Tools bolt to this part at the end of a robot's wrist, so its outer face must follow ISO 9409-1-31.5-4-M5: a 40 h8 pilot 6 mm long, a 20 H7 recess, four M5 on 31.5 mm and a 5 H7 dowel hole on the same circle. Behind that face, at 9.5 mm, lies the output of a reducer, 56 mm in diameter and standing 6 mm out of its housing, with eight M3 threads on 49 mm and a 3 mm pin midway between two of them. A lip seal for a 60 mm shaft runs 12.5 mm behind the tool face, in a fixed nose that ends 7 mm behind it; the drives peak at 34 N m in twist and 56 N m in bending, and 1,500 are built a year.

Nearly every surface is round about one axis, so the flange is turned from C45 bar, then drilled, tapped and reamed. Steel gives the seal lip a harder track than aluminium would, and M5 threads that stand repeated tool changes.

Thickness is the tight spot. Between the pilot's shoulder and the reducer there is 3.5 mm. The eight M3 button heads sink 1.7 mm into it and finish just below the shoulder, which leaves 1.8 mm under each head. Twist asks 34 / (8 × 0.0245) = 173 N of grip from each screw, or about 1.2 kN of clamping.

A 60 mm skirt reaches back over the reducer's output. It centres the flange on 56 mm, gives the seal lip its track and stops 0.8 mm short of the housing. The shoulder stands 1 mm in front of the fixed nose, so a flat tool cannot rub on it.

The model, in FreeCAD:

```python
"""Tool flange. z = 0 is the wrist's centre, 80 behind the tool face, which looks toward -Z."""

import math
import FreeCAD as App
import Part
from FreeCAD import Vector

FLANGE_L = 80
LEAD = 0.5  # chamfer at the mouth of a seat
M3_CLEAR, M3_SINK = 3.4, 6.2
J6_OUTZ, J6_LIP, J6_OUTD, J6_OPCD, J6_ON = 24.5, 6, 56, 49, 8  # the reducer's output
PIN_D = 3


def ring(pcd, count, start=0):
    turns = [math.radians(start + 360 * k / count) for k in range(count)]
    return [(pcd / 2 * math.cos(t), pcd / 2 * math.sin(t)) for t in turns]


def turned(profile, u=0, v=0):
    """A closed profile of (radius, level), revolved about the axis through (u, v)."""
    points = [Vector(u + r, v, z) for r, z in profile]
    face = Part.Face(Part.makePolygon(points + points[:1]))
    return face.revolve(Vector(u, v, 0), Vector(0, 0, 1), 360)


def holes(spots, d, start, end):
    return [Part.makeCylinder(d / 2, end - start, Vector(u, v, start)) for u, v in spots]


ISO_PCD, ISO_PILOT, ISO_PILOT_L, ISO_RECESS, ISO_DOWEL = 31.5, 40, 6, 20, 5  # ISO 9409-1-31.5-4-M5
ISO_SCREWS, ISO_DOWEL_AT = ring(ISO_PCD, 4, 45), (-ISO_PCD / 2, 0)

FLANGE_SHOULDER = ISO_PILOT_L - FLANGE_L  # the nose ends 1 behind it, so that no tool can touch it
J6_SEAT = -46
J6_FACE = J6_SEAT - J6_OUTZ
FLANGE_D = 60
FLANGE_SINK = 1.7

face, r, pilot, recess, seat = -FLANGE_L, FLANGE_D / 2, ISO_PILOT / 2 - 0.01, ISO_RECESS / 2, J6_OUTD / 2
shoulder, skirt = FLANGE_SHOULDER, J6_FACE + J6_LIP - 0.8  # the seal runs on the skirt

piece = turned([(recess + LEAD, face), (pilot - LEAD, face), (pilot, face + LEAD), (pilot, shoulder),
                (r - LEAD, shoulder), (r, shoulder + LEAD), (r, skirt), (seat + LEAD, skirt),
                (seat, skirt - LEAD), (seat, J6_FACE), (recess, J6_FACE), (recess, face + LEAD)])

# counterbored screw holes to the reducer's output
output_ring = ring(J6_OPCD, J6_ON)
cutters = holes(output_ring, M3_SINK, shoulder, shoulder + FLANGE_SINK)
cutters += holes(output_ring, M3_CLEAR, shoulder, J6_FACE)

# clocking pin, midway between two screws
output_pin = ring(J6_OPCD, 1, -180 / J6_ON)
cutters += holes(output_pin, PIN_D, shoulder, J6_FACE)

# M5 threads for the tool
cutters += holes(ISO_SCREWS, 5, face, J6_FACE)

# reamed dowel hole, drilled deeper
dowel, drill, depth, deep = ISO_DOWEL / 2, (ISO_DOWEL - 0.2) / 2, 6, 6 + 1.5
tip = deep + drill * math.tan(math.radians(20))
cutters.append(turned([(0, face), (dowel, face), (dowel, face + depth), (drill, face + depth),
                       (drill, face + deep), (0, face + tip)], *ISO_DOWEL_AT))

for cutter in cutters:
    piece = piece.cut(cutter)

result = piece
Part.show(result)
```
